A music box's 9.02 mm crankshaft needs a pulley that drives the movement by belt and also stops the shaft from sliding out through its bearing. From the belt's mid-plane, the frame wall begins 6.5 mm outward and has a 14.2 mm hole, in which the bearing's inner ring, 10.6 mm across, presents its face at 10.8 mm; the pulley may touch only that ring, with 0.3 mm of float, because the fixed outer ring begins at 10.7 mm diameter. The belt is a 2.5 mm round cord, 55 mm inside when free, to be stretched 5 to 10% round a second pulley 43.9 mm away with a 34 mm rim and a 31.5 mm belt line, which must turn 1.05 to 1.25 times per shaft turn against 10 N mm; 1,500 a year, removable for a new belt.

Ratio and stretch together set the groove. With a 33 mm root the cord runs on a 35.5 mm line, so the ratio is 35.5 / 31.5 = 1.13. The belt's path is 193 mm against 181 mm free, a stretch of 7%.

The rim is 40 mm across and 8 mm wide. The 3 mm round-bottomed groove holds the cord 1 mm below the rim, between lips 2.5 mm thick.

On the wall side a 13.2 mm hub runs into the hole with 0.5 mm to spare all round. It ends 10.5 mm from the mid-plane, which gives the 0.3 mm float, and its nose is chamfered to 10.4 mm so that it meets the inner ring only.

A 1.7 mm screw locks the pulley to the shaft through the groove's floor. Its head lies well below the belt, and its 3.5 mm hole takes only 0.25 mm from each lip. The piece is turned from walnut bar, then drilled.

The part in CadQuery (millimetres):

```python
"""Upper pulley."""

import cadquery as cq

EASE = 0.5  # sanded edges
FLOAT = 0.3  # end play of what turns
WIDTH = 97
BEARING_W = 4.5
FLANGE_W = 0.8
SHAFT_BORE = 9.1
STUB_X = WIDTH / 2 + FLANGE_W
LOCK_SEAT = 7.5
LOCK_BORE = 3.5
LOCK_CLEAR = 1.8
PULLEY_X = 34
PULLEY_W = 8
UPPER_D = 40
HUB_D, HUB_NOSE = 13.2, 10.4  # the hub reaches into the wall and ends FLOAT short of the bearing's inner ring
UPPER_HUB = STUB_X - BEARING_W - FLOAT - PULLEY_X
BELT_GROOVE = 3
UPPER_ROOT = 33


def lock_hole(part):
    """The seat of a hub's screw, along +x from the shaft's axis."""
    clear = cq.Workplane("YZ").circle(LOCK_CLEAR / 2).extrude(LOCK_SEAT)
    head = cq.Workplane("YZ", origin=(LOCK_SEAT, 0, 0)).circle(LOCK_BORE / 2).extrude(UPPER_D)
    return part.cut(clear).cut(head)


def wheel(diameter, width, groove, root, hub):
    """A disc about z = 0, with a round-bottomed groove and a hub."""
    disc = (
        cq.Workplane("XY")
        .circle(diameter / 2)
        .extrude(width / 2, both=True)
        .edges("%CIRCLE")
        .fillet(EASE)
    )
    belt = (
        cq.Workplane("XZ")
        .moveTo((root + diameter) / 2, 0)
        .slot2D(diameter, groove)
        .revolve(360, (0, 0, 0), (0, 1, 0))
    )
    nose = (
        cq.Workplane("XY")
        .circle(HUB_D / 2)
        .extrude(hub)
        .faces(">Z")
        .edges()
        .chamfer((HUB_D - HUB_NOSE) / 2)
    )
    return disc.cut(belt).union(nose)


part = wheel(UPPER_D, PULLEY_W, BELT_GROOVE, UPPER_ROOT, UPPER_HUB)
part = part.faces(">Z").workplane(origin=(0, 0, 0)).hole(SHAFT_BORE)

result = lock_hole(part)
```
